A pool cleaner sinks a little too readily. There is unused room between its motor box and the hull on each side, and we want it filled with something that lifts.

From the axis of the shaft nut and the face that it sits on:
- Nut: hexagon, 41 mm across flats, 7 mm high.
- Hull ribs: 13.5 mm from the face at their nearest.
- Screw bosses of the box: 41 mm above the axis. Its sloping feet: about 30 mm below.
- Box: 86 mm wide.
- It must stay in place without screws or glue, and keep its lift at 5 m depth.
- 60,000 a year.

Closed-cell foam takes up hardly any water and can be cut from sheet with a steel-rule die, which costs little to make. So the float is one flat piece, 12 mm thick, which leaves about 1 mm to the ribs.

Its outline is 86 × 68 mm with 6 mm corners. It sits 5 mm above the axis, because there is more room above, up to the bosses, than below, down to the feet.

A 45 mm hole holds it. The nut measures 47.3 mm over its corners, so the foam stretches over them and grips. What remains is 42 cm² × 12 mm = 51 cm³, or about 0.5 N of lift each. That is a trim and no more, but it uses room that would otherwise hold only water. At 5 m the pressure squeezes the foam, so it has to be a firm grade, and the lift left there is to be tested.

CAD program (CadQuery, mm):

```python
"""Inner float. Closed-cell foam between motor box and chassis wall, pushed over the corners of a flange's nut"""

import cadquery as cq

BOX_X = 43
NOSE_NUT = 41

FOAM, FLOAT_HOLES = 12, [(NOSE_NUT + 4, (0, 0))]

block_of_foam = (
    cq.Workplane("XY")
    .center(0, 5)
    .rect(2 * BOX_X, 68)
    .extrude(FOAM)
    .edges("|Z")
    .fillet(6)
)
for d, at in FLOAT_HOLES:
    block_of_foam = block_of_foam.cut(cq.Workplane("XY").moveTo(*at).circle(d / 2).extrude(FOAM))

result = block_of_foam
```
